Please design the layer between a transformer's steel frame and its feet. The core hums at 100 Hz whenever the unit is live, and bare steel faces would buzz against each other.

The frame ends in four brackets, each 100 mm wide and 48 mm long, with a flat underside 80 mm wide between its bends. Each stands on a steel foot 100 mm wide. One M12 bolt passes through bracket, pad and foot, on the centreline and 25 mm from the bracket's outer edge. The core stands on the same foot on its own pad, 5 mm thick, and must stay level with the frame.

Coils and frame weigh about 880 kg, so each bracket brings 2.2 kN. The room reaches 40 °C, and the unit may be stored and started at −25 °C. Four go into each of 500 transformers a year.

Silicone stays soft at −25 °C, so the pad still damps the hum on a cold start. The part is flat, and at 2,000 a year a steel-rule die cuts it from strip with its hole in one stroke.

It is 5 mm thick, like the pad under the core, so frame and core stand level. The outline follows the bracket, 100 × 48 mm.

A 13.5 mm hole, 25 mm from the outer edge, clears the M12 bolt. The outer edge also has a notch 18 mm wide and 12 mm deep.

The bracket bears on 80 × 48 mm less the hole and the notch, about 3,480 mm². Under the weight alone, the pressure is 2,200 / 3,480 = 0.6 MPa.

The part in FreeCAD (millimetres):

```python
"""Damping pad."""

import FreeCAD as App
import Part
from FreeCAD import Vector

FOOT_W = 100
DAMPER_T, DAMPER_NOTCH = 5, (18, 12)  # rubber pads under the brackets
BRACKET_L = 48  # the bracket's length, and so the pad's
CLAMP_D = 50
CLEARANCE = {4: 4.5, 5: 5.5, 10: 11, 12: 13.5}

pad = Part.makeBox(FOOT_W, BRACKET_L, DAMPER_T, Vector(-FOOT_W / 2, 0, 0))
notch = Part.makeBox(*DAMPER_NOTCH, DAMPER_T, Vector(-DAMPER_NOTCH[0] / 2, 0, 0))
hole = Part.makeCylinder(CLEARANCE[12] / 2, DAMPER_T + 2, Vector(0, CLAMP_D / 2, -1))
pad = pad.cut(notch).cut(hole)

result = pad
Part.show(result)
```
